- The still half of a humanoid's gripper: a second finger presses a ball against it.
- Datum: the gripper drive's axis, in its middle plane; x toward this finger's side, y toward the fingertips, in mm.
- Drive: body x −16 to 16, y −38.5 to 11.5, with mounting faces 16 either side of the middle plane. Within x −10.2 to 10.2 both faces are raised by 3, and on one of them a horn 22 across turns about the axis. M2 threads in both faces at x 13.5, y −6.5, −14.5 and −22.5.
- Ball: 50 across, 60 g, centred about y 58. It must not roll out sideways.
- Moving finger: turns about the datum axis on the other side of the ball. Its cheeks pass 20 from the middle plane, within 11 of the axis.
- Load: 1.5 N·m at stall, pressing through the ball; falls onto the hand.
- Dry rooms.
- 1,000 a year.

At stall the ball presses with 1.5 / 0.058 = 26 N. I make the finger from 2 mm 5052-H32, laser-cut and folded, with the blade standing 3 mm clear of the drive's flank.

Two cheeks grip the drive with three screws each and run on as ribs to y 83, 8.9 mm deep from the blade's outer face. The ball lies on the ribs' two edges, 32 mm apart and 1 mm clear of the blade, so it cannot roll out sideways.

The weakest place is at the foremost screws, y −6.5, where the holes leave this channel a section modulus of 76 mm³. At stall it bends there under 26 N × 64.5 mm = 1.7 N·m, which gives 22 MPa, far below yield. The cheeks with their screw heads reach 19.7 mm from the middle plane, just inside the moving finger's 20 mm. Two slots of 13 × 6 mm lighten the blade where the ribs carry it.

A fall onto the tip is why the ribs run the whole way. The hand's 0.12 kg, dropped 0.2 m and stopped over some 3 mm, strikes with about 2 × 0.24 J / 3 mm = 160 N. With ribs only to y 31 and bent-up flanks beyond them, the flat strip between the two would yield at 193 MPa × 18.8 mm³ / 51 mm = 71 N across the tip. The full-length channel yields at 193 MPa × 76 mm³ / 89.5 mm = 164 N, again at the foremost screws, and so just bears the blow.

The part in build123d (millimetres):

```python
"""Fixed finger."""

from build123d import *

T, FINGER_T = 1.5, 2  # sheet of the frames, and of the fingers
M2_CLEAR = 2.2
CUT = Mode.SUBTRACT
FLANGE = 16
ROW, STATIONS = 13.5, (6.5, 14.5, 22.5, 30.5)  # M2 nuts along each side
SPAN = FLANGE + 0.1  # half the inner width of a frame that slips over a servo's flanges
EAR_IN = 10.5
FIXED_X = 19
FIXED_TIP = 83


def outline(*corners, mode=Mode.ADD):
    """A polygon in the open sketch; a corner (x, y, r) is rounded."""
    face = Face(Wire.make_polygon([c[:2] for c in corners]))
    for x, y, r in (c for c in corners if len(c) == 3):
        face = face.fillet_2d(r, [face.vertices().sort_by_distance((x, y, 0))[0]])
    add(face, mode=mode)


def flipped(corners, side):
    return [(side * c[0], *c[1:]) for c in corners]


def symmetric(*corners):
    """The right half of an outline, and its mirror image."""
    return [*corners, *flipped(corners, -1)[::-1]]


def holes(d, places):
    with Locations(*places):
        Circle(d / 2, mode=CUT)


def fold(plane, start, end, angle=90, t=T):
    """Bends the panel on plane up along an edge (metal to its left); gives the flange's plane, y away from the bend."""
    a, b, up = plane.from_local_coords(start), plane.from_local_coords(end), plane.z_dir
    along = (b - a).normalized()
    axis = Axis(a + up * 2 * t, -along) if angle > 0 else Axis(a - up * t, along)
    revolve(Face(Wire.make_polygon([a, b, b + up * t, a + up * t])), axis, abs(angle))
    root = a - along * (a - plane.origin).dot(along)
    return Plane(axis.position + (root - axis.position).rotate(Axis((0, 0, 0), axis.direction), abs(angle)),
                 x_dir=-along, z_dir=up.rotate(Axis((0, 0, 0), axis.direction), abs(angle)))


def web(x, t=T):
    """The plane of a channel's web, whose inner face lies at x; the sketch's x runs along z."""
    return Plane((x + t, 0, 0), x_dir=(0, 0, 1), z_dir=(-1, 0, 0))


def cheeks(half, t=T):
    return Plane.XY.offset(half), Plane.XY.offset(-half - t)


def both_bends(plane, half, span, angle=90, t=T):
    """Bends both long edges of a web; gives the planes of the flanges at -half and +half."""
    return fold(plane, (-half, span[1]), (-half, span[0]), angle, t), fold(plane, (half, span[0]), (half, span[1]), angle, t)


def strip(half, span):
    outline(*symmetric((half, span[0]), (half, span[1])))


t, blade = FINGER_T, web(FIXED_X, FINGER_T)
edge, half, span = FIXED_X - t, SPAN - t, (-27.5, FIXED_TIP)
rib = edge - 4.9  # the lowest rib that spans the die; the ball lies on both ribs, 1 clear of the blade
with BuildPart() as finger:
    with BuildSketch(blade):
        strip(half, span)
        with Locations((0, 50), (0, 68)):
            SlotOverall(13, 6, rotation=90, mode=CUT)
    with BuildSketch(*cheeks(SPAN, t)):
        outline((edge, span[0]), (edge, span[1]), (rib, span[1] - 3, 4), (rib, 0, 3), (EAR_IN, -4.5, 3), (EAR_IN, span[0], 3))
        holes(M2_CLEAR, [(ROW, -s) for s in STATIONS[:3]])
    extrude(amount=t)
    both_bends(blade, half, span, t=t)

result = finger.part
```
